Both arms of a toy figure turn on one cross shaft at 13 rpm. It takes 0.085 N m from a clutch ratchet. Positions are along the axis from the housing's middle, plus to the right.

- Ratchet, -11.5 to 1.85: bore 6.86 mm with flats 5.06 apart. Its hub carries the shaft's left end.
- Gear, 1.9 to 5.9: bore 7.0, turns on the shaft when the clutch slips. It must not drift right.
- Right bush: bore 7.0, from 9 outward.
- Another gear passes 4.4 mm from the axis between 6.2 and 8.3.
- Arms at both ends: a keyed passage, 6.2 mm round and 5.1 across flats at its outer end, stops at ±19.9 and opens into an 8.3 mm bore. Each arm is pushed on and pulled off by a child, and both must stay in phase.
- Greased, indoors; 60,000 a year.

Acetal suits a part that is bearing and snap in one: it slides well and springs back.

The shaft is 6.8 mm across and 44 mm long. Flats 5 mm apart run along the left and at both ends, so ratchet and arms share one key and, once on, stay in phase. The flats also let an arm go on half a turn out, so the instructions must show both arms pointing the same way. From 1.9 to 11.7 it is round, with no flats, for the gear and the right bush. An 8 mm collar between them stops the gear with 0.05 mm to spare and clears the passing gear by 0.4 mm.

Each end is split by a 1.5 mm slot, 10 mm long, into two prongs with 0.3 mm barbs. Closing them strains the root by about 1.5 × 2.35 × 0.3 / 8.5² = 1.5%, which acetal bears repeatedly. The barbs' backs are 35° ramps, so a pull frees the arm.

It is moulded across its flats, so slots and barbs need no slide. Pockets from both sides leave a 1.2 mm web and avoid thick sections.

CAD program (FreeCAD, mm):

```python
"""Output shaft."""

import math
import FreeCAD as App
import Part
from FreeCAD import Vector

DRAFT = 1.0
BARB_RAMP = 35
BARB_LAND = 0.15
CASE_HALF = 11.5
GEAR_FLOAT = 0.15
OUTPUT_TO = 5.9
DRUM_FLOOR = 1.9
SHAFT_D = 6.8
SHAFT_FLATS = 5
SHAFT_COLLAR_D = 8
BUSH_FROM = 9
SHAFT_POCKET, SHAFT_POCKET_PITCH, SHAFT_WEB = (5, 2.6), 6, 1.2
GATE_FLAT = SHAFT_D / 2 + 0.05
STUB_D, STUB_CATCH, STUB_TIP, STUB_SLOT, STUB_SLOT_FROM = 6.2, 20, 22, 1.5, 11.9


def span(x, y0, y1, z0, z1, radius):
    """A rectangle with rounded corners, upright at x."""
    k = radius * (1 - math.sqrt(0.5))

    def line(a, b):
        return Part.LineSegment(Vector(x, *a), Vector(x, *b)).toShape()

    def arc(a, b, c):
        return Part.Arc(Vector(x, *a), Vector(x, *b), Vector(x, *c)).toShape()

    return Part.Wire([
        line((y0 + radius, z0), (y1 - radius, z0)),
        arc((y1 - radius, z0), (y1 - k, z0 + k), (y1, z0 + radius)),
        line((y1, z0 + radius), (y1, z1 - radius)),
        arc((y1, z1 - radius), (y1 - k, z1 - k), (y1 - radius, z1)),
        line((y1 - radius, z1), (y0 + radius, z1)),
        arc((y0 + radius, z1), (y0 + k, z1 - k), (y0, z1 - radius)),
        line((y0, z1 - radius), (y0, z0 + radius)),
        arc((y0, z0 + radius), (y0 + k, z0 + k), (y0 + radius, z0)),
    ])


def pocket(z, start, end, mouth):
    """A core from start to end along x, narrowing by its draft from its full size at mouth."""
    wires = []
    for x in (start, end):
        inset = (mouth - abs(x)) * math.tan(math.radians(DRAFT))
        high, wide = SHAFT_POCKET[0] / 2 - inset, SHAFT_POCKET[1] / 2 - inset
        wires.append(span(x, -wide, wide, z - high, z + high, 0.5 - inset))
    return Part.makeLoft(wires, True, True)


def turned(profile, at=(0, 0)):
    """Corners (radius, z) revolved about the upright through at."""
    points = [Vector(at[0] + x, at[1], z) for x, z in profile]
    face = Part.Face(Part.makePolygon(points + points[:1]))
    return face.revolve(Vector(at[0], at[1], 0), Vector(0, 0, 1), 360)


def ramp(high):
    """The length over which the back of a barb rises by high."""
    return high / math.tan(math.radians(BARB_RAMP))


def barbs(d, high, catch, tip):
    """The barbs of a split peg: its own round, moved out to each side by high, between a ramp that rises from catch and a lead-in that runs to the tip."""
    out = math.copysign(1, tip)
    foot, crest = catch - out * ramp(0.2), catch + out * ramp(high)
    sides = []
    for way in (1, -1):
        barb = turned([(0, foot), (d / 2 - high - 0.2, foot), (d / 2, crest), (d / 2, crest + out * BARB_LAND), (d / 2 - high - 0.3, tip), (0, tip)], (0, way * high))
        # each barb stays on its own side of the slot
        y = STUB_SLOT / 2 if way > 0 else -STUB_SLOT / 2 - d
        side = Part.makeBox(2 * d, d, 2 * abs(tip) + 2, Vector(-d, y, -abs(tip) - 1))
        sides.append(barb.common(side))
    return sides


r, stub, step = SHAFT_D / 2, STUB_D / 2, CASE_HALF + 0.2
crest = STUB_CATCH + ramp(r - stub)

part = Part.makeCylinder(r, 2 * step, Vector(0, 0, -step))
part = part.fuse(Part.makeCylinder(stub, 2 * crest, Vector(0, 0, -crest))).removeSplitter()
for way in (1, -1):
    for barb in barbs(STUB_D, r - stub, way * STUB_CATCH, way * STUB_TIP):
        part = part.fuse(barb)
part = part.removeSplitter()
flats = Part.makeBox(SHAFT_FLATS, SHAFT_D + 2, 2 * STUB_TIP + 2, Vector(-SHAFT_FLATS / 2, -r - 1, -STUB_TIP - 1))
part = part.common(flats)
part = part.fuse(Part.makeCylinder(r, step - DRUM_FLOOR, Vector(0, 0, DRUM_FLOOR))).removeSplitter()

# the collar has a flat that sinks the gate
collar_from, collar_to = OUTPUT_TO + 0.05, BUSH_FROM - GEAR_FLOAT
collar = Part.makeCylinder(SHAFT_COLLAR_D / 2, collar_to - collar_from, Vector(0, 0, collar_from))
collar = collar.cut(Part.makeBox(SHAFT_D, SHAFT_COLLAR_D, collar_to - collar_from + 2, Vector(-r, GATE_FLAT, collar_from - 1)))
part = part.fuse(collar).removeSplitter()

for way in (1, -1):
    z0, z1 = sorted((way * STUB_SLOT_FROM, way * (STUB_TIP + 2)))
    slot = Part.Face(span(-r, -STUB_SLOT / 2, STUB_SLOT / 2, z0, z1, 0.5)).extrude(Vector(2 * r, 0, 0))
    part = part.cut(slot)
    # cored from both sides down to a web
    for z in (-SHAFT_POCKET_PITCH, 0, SHAFT_POCKET_PITCH):
        part = part.cut(pocket(z, way * (r + 1), way * SHAFT_WEB / 2, r + 0.6))

result = part.removeSplitter()
Part.show(result)
```
